The front of a sign router ends at each side in a rounded corner that hides a leg and softens knocks from passing people. Take the leg's front face as datum and heights from the floor: the sheet-metal front panel beside it stands 67 mm out between 495 and 672 mm, slopes back to the leg at 746 mm, and ends 16 mm out at 104 mm. There is 286 mm of width between that panel and the table's side. Two steel straps, 30 mm high and centred at 300 and 620 mm, hold the corner from inside, with no screw in sight; they measure 279 mm across at the leg, and their tabs run 24 mm outward, leaning in by 4° each. We need 600 a year, in blue, left and right alike.

A shallow shell with rounded edges on every side suits vacuum forming: 600 a year pays for a one-sided tool, but hardly for an injection mould or a press tool. ABS sheet comes coloured, takes knocks and bonds to the straps with acrylic adhesive.

The shell is 285 mm wide, 645 high and 75 deep, so it stands 8 mm proud of the front panel. Its front follows the panel's slopes, with a 60 mm radius at the knee and 600 mm at the belly.

The sides lean in by 4°, which releases the tool and matches the strap tabs. Edges of 20 mm radius keep the sheet from thinning sharply at the corners; 4 mm sheet should leave about 3 mm. The rim is trimmed flat, 0.5 mm clear of the leg. The section is symmetrical, so one tool makes both sides.

CAD program (CadQuery, mm):

```python
"""Corner cover. Vacuum-formed, and trimmed at its rim.

The solid's z counts from the cover's lower end, 100 mm above the floor.
y = 0 is the leg's front face, and the cover stands out from it toward -y.
"""

from math import cos, radians, tan
import cadquery as cq

SIDES = (1, -1)  # right, then left
TABLE_Z = 750
TRIM_T = 5
NOSE_TOP = TABLE_Z - TRIM_T
COVER_W, COVER_EDGE_R, COVER_GAP, KNEE_R, BELLY_R = 285, 20, 0.5, 60, 600
COVER_T, COVER_DRAFT = 3, 4  # what is left of a 4 mm sheet, and the slope of the sides
NOSE_LOW = 100
NOSE_OUT, NOSE_KNEE, NOSE_BELLY, NOSE_CHIN = 75, 672, 495, 24


def cover_side(y, inset):
    """Half the corner cover's width, so far behind its rim."""
    return COVER_W / 2 - inset / cos(radians(COVER_DRAFT)) + y * tan(radians(COVER_DRAFT))


def corner_form(inset, behind=40):
    """The corner cover's outside, or with an inset its inside, carried on behind the rim."""
    top, slope = NOSE_TOP - NOSE_LOW, tan(radians(COVER_DRAFT))
    knee = (-NOSE_OUT, NOSE_KNEE - NOSE_LOW)
    belly = (-NOSE_OUT, NOSE_BELLY - NOSE_LOW)
    chin = (-NOSE_CHIN, NOSE_CHIN * slope)

    profile = (
        cq.Workplane("YZ", origin=(-COVER_W, 0, 0))
        .polyline([(behind, -behind * slope), (behind, top + behind), knee, belly, chin])
        .close()
    )
    if inset:
        profile = profile.offset2D(-inset, "intersection")
    form = profile.extrude(2 * COVER_W)
    for (y, z), radius in ((knee, KNEE_R), (belly, BELLY_R), (chin, COVER_EDGE_R + 4)):
        form = form.edges(cq.selectors.NearestToPointSelector((0, y, z))).fillet(radius - inset)

    sides = (
        cq.Workplane("XY", origin=(0, 0, -2 * top))
        .polyline([(s * cover_side(y, inset), y) for s in SIDES for y in (-2 * NOSE_OUT, 2 * behind)[::s]])
        .close()
        .extrude(4 * top)
    )
    return form.intersect(sides).faces("<X or >X").edges("not >Y").fillet(COVER_EDGE_R - inset)


behind_rim = (
    cq.Workplane("XZ", origin=(0, -COVER_GAP, 0))
    .rect(2 * COVER_W, 4 * NOSE_TOP)
    .extrude(-100)
)
cover = corner_form(0).cut(corner_form(COVER_T)).cut(behind_rim)

result = cover
```
